- Keeps a wheel bearing from working out of its housing on a motorised indoor walker.
- The housing's end face is the datum: 56 mm across, with three M4 threads equally spaced on a 46 mm circle.
- The bearing is 35 mm outside with a 15 mm bore, sealed, and flush with that face. Only its outer ring may be touched.
- A spacer 20.5 mm across turns with the shaft and passes through.
- The wheel's hub, 38 mm across, turns 8 mm out from the face.
- Side load from the wheel: about 300 N.
- Splashed by floor cleaning. 40 a year.

There are only 8 mm between the housing and the turning hub, and the screw heads have to fit in them too. A flat ring laser-cut from 3 mm sheet, with 2.2 mm button heads on it, stands 5.2 mm out and leaves 2.8 mm.

The 28 mm bore covers 3.5 mm of the bearing's rim all round, which holds the outer ring. It stays 3.75 mm clear of the spacer. Three 4.5 mm holes match the M4 threads; 300 N is little for three such screws.

I use 304 stainless because the ring sits beside a wheel that gets wet and then needs no coating, only tumbling to take off the laser's edge. It is 58 mm across, 1 mm past the housing all round.

The part in CadQuery (millimetres):

```python
"""Bearing cap."""

import math
import cadquery as cq

CLEAR = {3: 3.4, 4: 4.5, 5: 5.5, 6: 6.6, 8: 9, 10: 11, 12: 13}
HOUSING_D = 56
CAP_T = 3
CAP_SCREW_R = 23


def polar(r, angle):
    return r * math.cos(math.radians(angle)), r * math.sin(math.radians(angle))


CAP_SCREWS = [polar(CAP_SCREW_R, a) for a in (90, 210, 330)]


def make_bearing_cap():
    return (
        cq.Workplane("XY")
        .circle(HOUSING_D / 2 + 1)
        .circle(28 / 2)
        .pushPoints(CAP_SCREWS)
        .circle(CLEAR[4] / 2)
        .extrude(CAP_T)
    )


result = make_bearing_cap()
```
